A hinged plastic lid covers a breaker handle on an outdoor cabinet. The tenant wants to padlock it shut. This part gives the shackle something fixed to pass through.

Datum (mm): the axis of a 4.2 rivet hole in the cabinet's 1.5 sheet cover, whose outer face is z = 0; y points up.

- The cover has a slot, 18.5 wide, from y = -12 to -8.5.
- The shut lid's outer face is at z = 11.5. Its own slot is 21 wide, from y = -14.5 to -9.5.
- The shackle is 6 thick and must pass in front of the lid, along y.
- A pull on the padlock must not tear the part out of the cover, even if the rivet is drilled away from outside.
- It stays outdoors for decades and the padlock scrapes it.
- 9,000 a year.

To resist a pull without trusting the rivet, the foot goes behind the cover and only the eye comes forward through the slot. The part is an L of 1.5 mm stainless steel. A pull draws the foot against the back of the sheet, but it acts 2.5 mm below the slot's upper edge, so it also tips the foot backward, and the rivet has to hold that. Once the rivet is drilled away, a foot as narrow as the eye, 18 mm in a slot of 18.5 mm, could swing round and follow the eye out, with only the lid's plastic in its way. The foot is therefore 24 mm wide from y = -7 upward. Its shoulders reach 2.75 mm past each end of the slot, and catch behind the sheet however it tilts.

I choose stainless because a padlock would soon scrape through any coating. At this number it comes from a progressive die, then is tumbled, so that its edges don't cut hands, and passivated.

The eye is 18 mm wide and stands 24 mm in front of the cover. Its hole is 7.5 mm, centred at z = 17, so the shackle has 1.5 mm of play and the hole's lower edge is 1.75 mm clear of the lid. Above the hole 3.25 mm of metal remain. The top corners are rounded to 4 mm. The foot runs 8 mm past the rivet's axis.

The model, in OpenSCAD:

```openscad
// Padlock eye. The rivet's axis is Z; the foot lies behind the cover.

$fn = 96;

SHEET = 1.5;  // 16 gauge; inside bend radii are one thickness
EYE_Y = -95;
EYE_W = 18;
EYE_H = 24;
EYE_R = 4;
EYE_HOLE = 7.5;
EYE_HOLE_Z = 17;
EYE_RIVET_Y = -84;
EYE_FOOT = 8;
EYE_FOOT_W = 24;  // wider than the cover's slot, which is 18.5
EYE_SHOULDER = -7;  // the foot widens here, clear of slot and bend
COVER_RIVET_HOLE = 4.2;
eps = 0.01;

y = EYE_Y - EYE_RIVET_Y - SHEET / 2;

// Section of the bent sheet in (y, z): upright, bend and foot.
module bent() {
    bend_y = y + 2 * SHEET;

    translate([y, 0])
        square([SHEET, EYE_H]);
    translate([bend_y, -2 * SHEET])
        square([EYE_FOOT - bend_y, SHEET]);
    translate([bend_y, 0])
        intersection() {
            difference() {
                circle(2 * SHEET);
                circle(SHEET);
            }
            translate([-2 * SHEET, -2 * SHEET])
                square(2 * SHEET);
        }
}

// Extrudes a profile drawn in (y, z).
module along_x(x0, x1) {
    translate([x0, 0, 0])
        rotate([90, 0, 90])
            linear_extrude(x1 - x0)
                children();
}

// Extrudes a profile drawn in (x, z).
module along_y(y0, y1) {
    translate([0, y1, 0])
        rotate([90, 0, 0])
            linear_extrude(y1 - y0)
                children();
}

// Waste outside the rounded top corner on the +x side.
module corner() {
    translate([EYE_W / 2 - EYE_R, EYE_H - EYE_R])
        difference() {
            square(EYE_R + eps);
            circle(EYE_R);
        }
}

difference() {
    union() {
        along_x(-EYE_W / 2, EYE_W / 2)
            bent();

        // Shoulders: hold the foot behind the cover without the rivet
        along_x(-EYE_FOOT_W / 2, EYE_FOOT_W / 2)
            translate([EYE_SHOULDER, -2 * SHEET])
                square([EYE_FOOT - EYE_SHOULDER, SHEET]);
    }

    along_y(y - eps, y + SHEET + eps) {
        corner();
        mirror([1, 0]) corner();
        translate([0, EYE_HOLE_Z])
            circle(d = EYE_HOLE);
    }

    // Rivet hole
    translate([0, 0, -2 * SHEET - eps])
        cylinder(d = COVER_RIVET_HOLE, h = SHEET + 2 * eps);
}
```
